Needed: an upright side panel for a hexacopter's hub, which holds speed controllers that must be cooled. There are six to a frame, so 1,800 a year.

- It stands between two flat plates, each 2 mm thick and 35 mm apart face to face. Other pieces set that distance, and the panel must not disturb it.
- Each plate has two slots for it, 1.7 mm wide and 10.7 mm long over their round ends, 86 mm apart between centres.
- Nothing may stand out beyond the plates' outer faces.
- Arm brackets leave 129 mm of length along its line, centred on the slots.
- It carries no load and is trapped when the upper plate goes on.
- Air must pass through it.

Since nothing may push the plates apart, the panel's body is 34.8 mm high, 0.2 mm less than the gap. It is routed from 1.5 mm phenolic laminate, which slips into the 1.7 mm slots.

Two tabs above and two below, each 9 mm wide, locate it without screws. They make it 38.8 mm high in all, so nothing stands out of the 39 mm stack. A round cutter would leave a fillet where tab meets shoulder and hold the panel off its seat, so a 2 mm relief is cut on each side of every tab.

The body is 110 mm long, clear of the brackets. Four upright slots, 28 x 3 mm, let the air through. They sit 4 mm off centre.

The part in OpenSCAD (millimetres):

```openscad
// Wall, drawn lying flat: its length along x, its height along y.

$fn = 96;

PLATE_T = 2;
THIN_T = 1.5;
HUB_GAP = 35;
WALL_L = 110;
TAB_PITCH = 86;
TAB_W = 9;
TAB_PLAY = 0.2;
TAB_RELIEF_D = 2;
WALL_H = HUB_GAP - TAB_PLAY;  // the arm brackets, not this panel, space the plates
WALL_VENT_L = 28;
WALL_VENT_W = 3;
WALL_VENT_PITCH = 9.5;
WALL_VENT_SHIFT = -4;
VENTS = 4;

module vent() {
    hull()
        for (s = [-1, 1])
            translate([0, s * (WALL_VENT_L - WALL_VENT_W) / 2])
                circle(d = WALL_VENT_W);
}

module wall() {
    linear_extrude(THIN_T)
        difference() {
            union() {
                square([WALL_L, WALL_H], center = true);
                for (s = [-1, 1])
                    translate([s * TAB_PITCH / 2, 0])
                        square([TAB_W, WALL_H + 2 * PLATE_T], center = true);
            }
            // Reliefs let the shoulders seat beside the tabs
            for (tab = [-1, 1], side = [-1, 1], y = [-1, 1])
                translate([tab * TAB_PITCH / 2 + side * (TAB_W + TAB_RELIEF_D) / 2, y * WALL_H / 2])
                    circle(d = TAB_RELIEF_D);
            for (i = [0 : VENTS - 1])
                translate([WALL_VENT_SHIFT + (i - (VENTS - 1) / 2) * WALL_VENT_PITCH, 0])
                    vent();
        }
}

wall();
```
